We need the cover for the back of a small motor joint. It protects the circuit board and takes heat from it, but carries no payload. Take z = 0 at the flat bracket behind it.

It centres on a Ø65.92 plate whose rim lies between z = 11.5 and 12.5. Its floor rests on four lugs at z = 1.3, at 45° to the axes, each with an M2 thread on Ø50. Beside each thread, a Ø5.7 post on Ø60 runs on down to z = 0. The M2 screws have heads Ø4 × 0.5, which mustn't touch the bracket. A rotor turns above z = 15.1.

The board's underside is at z = 3.3, and heat pads 2.5 thick go beneath it. Two connectors face -y, with their mouths at y = -27, from x = -9 to 9 and up to z = 10.1. The harness plugs in from outside. Stay within Ø75. Dry surroundings; 1,500 a year.

With no payload to carry, the cup can be thin: a 1 mm wall round a Ø66 bore and a 1.3 floor. I turn it from 6061-T6 bar, which conducts the board's heat well, and anodise it black. At 14.5 high it stays 0.6 clear of the rotor. The floor leaves 2.0 under the board, so the 2.5 pads are squeezed by a fifth.

The posts pass through Ø6 holes with 0.15 a side, so only the plate's rim centres the cup. Milled sinks 0.6 deep put the screw heads 0.1 under the face and leave 0.7 of floor to clamp.

The connector notch is 22 wide, cut back to y = -27 and 10.4 high. Above it a 4.1 band of wall closes the rim. The notch has R2 inner corners for the cutter, and its outer lips are rounded.

The part in build123d (millimetres):

```python
"""Rear cup. The fixed drum; z = 0 is the rear face."""

from math import cos, radians, sin
from build123d import *

BODY_D = 68
CUP_H = 14.5
CHAMFER = 0.3
EDGE_BREAK = 0.15
CUP_BORE, CUP_FLOOR, CUP_CORNER = 66, 1.3, 0.4
NOTCH_W, NOTCH_H, NOTCH_Y, NOTCH_R, NOTCH_LIP_R = 22, 10.4, -27, 2, 0.6
MOUNT_PCD, MOUNT_ANGLE = 60, 45  # the four posts' circle, and the first one's angle
POST_HOLE_D = 6
CUP_SCREW_PCD = 50
SINK_W = 4.2
SINK_DEPTH = 0.6  # keeps the heads under the mounting face
M2_CLEAR = 2.2
POST_ANGLES = [MOUNT_ANGLE + k * 90 for k in range(4)]
ON_FLOOR = (Align.CENTER, Align.CENTER, Align.MIN)


def polar(radius, angle, across=0):
    """The point at a radius and angle, shifted sideways by across."""
    a = radians(angle)
    return radius * cos(a) - across * sin(a), radius * sin(a) + across * cos(a)


def half_section(*corners):
    """The section of a turned piece from its corners: (diameter, z) or (diameter, z, chamfer)."""
    with BuildSketch(Plane.XZ, mode=Mode.PRIVATE) as section:
        with BuildLine():
            Polyline([(d / 2, z) for d, z, *_ in corners], close=True)
        make_face()
        for d, z, size in (corner for corner in corners if len(corner) == 3):
            chamfer(section.vertices().sort_by_distance((d / 2, z, 0))[0], size)
    return section.sketch


def notch_outline():
    """The connector notch, seen from the rear."""
    with BuildSketch(mode=Mode.PRIVATE) as notch:
        with Locations((0, NOTCH_Y)):
            RectangleRounded(NOTCH_W, NOTCH_W, NOTCH_R, align=(Align.CENTER, Align.MAX))
    return notch.sketch


def cup_screw_places(z):
    return [(*polar(CUP_SCREW_PCD / 2, angle), z) for angle in POST_ANGLES]


def notch_cut():
    """The notch with the rounded lips at which it meets the drum."""
    with BuildSketch(mode=Mode.PRIVATE) as drum:
        Circle(BODY_D / 2 + 0.01)
        add(notch_outline(), mode=Mode.SUBTRACT)
        fillet(drum.vertices().group_by(Axis.Y)[0], NOTCH_LIP_R)
    with BuildSketch(mode=Mode.PRIVATE) as cut:
        Circle(BODY_D)
        add(drum.sketch, mode=Mode.SUBTRACT)
    return cut.sketch


with BuildPart() as cup:
    revolve(half_section((0, 0), (BODY_D, 0, CHAMFER), (BODY_D, CUP_H, EDGE_BREAK),
                         (CUP_BORE, CUP_H, CHAMFER), (CUP_BORE, CUP_FLOOR), (0, CUP_FLOOR)), Axis.Z)
    fillet(cup.edges().filter_by(GeomType.CIRCLE).filter_by_position(Axis.Z, CUP_FLOOR, CUP_FLOOR), CUP_CORNER)
    extrude(notch_cut(), NOTCH_H, mode=Mode.SUBTRACT)
    with PolarLocations(MOUNT_PCD / 2, 4, MOUNT_ANGLE):
        Cylinder(POST_HOLE_D / 2, CUP_FLOOR + 2 * CUP_CORNER, align=ON_FLOOR, mode=Mode.SUBTRACT)
    with BuildSketch():
        with PolarLocations((MOUNT_PCD + CUP_SCREW_PCD) / 4, 4, MOUNT_ANGLE):
            SlotCenterToCenter((MOUNT_PCD - CUP_SCREW_PCD) / 2, SINK_W)
    extrude(amount=SINK_DEPTH, mode=Mode.SUBTRACT)
    with Locations(cup_screw_places(0)):
        Cylinder(M2_CLEAR / 2, CUP_FLOOR, align=ON_FLOOR, mode=Mode.SUBTRACT)

result = cup.part
```
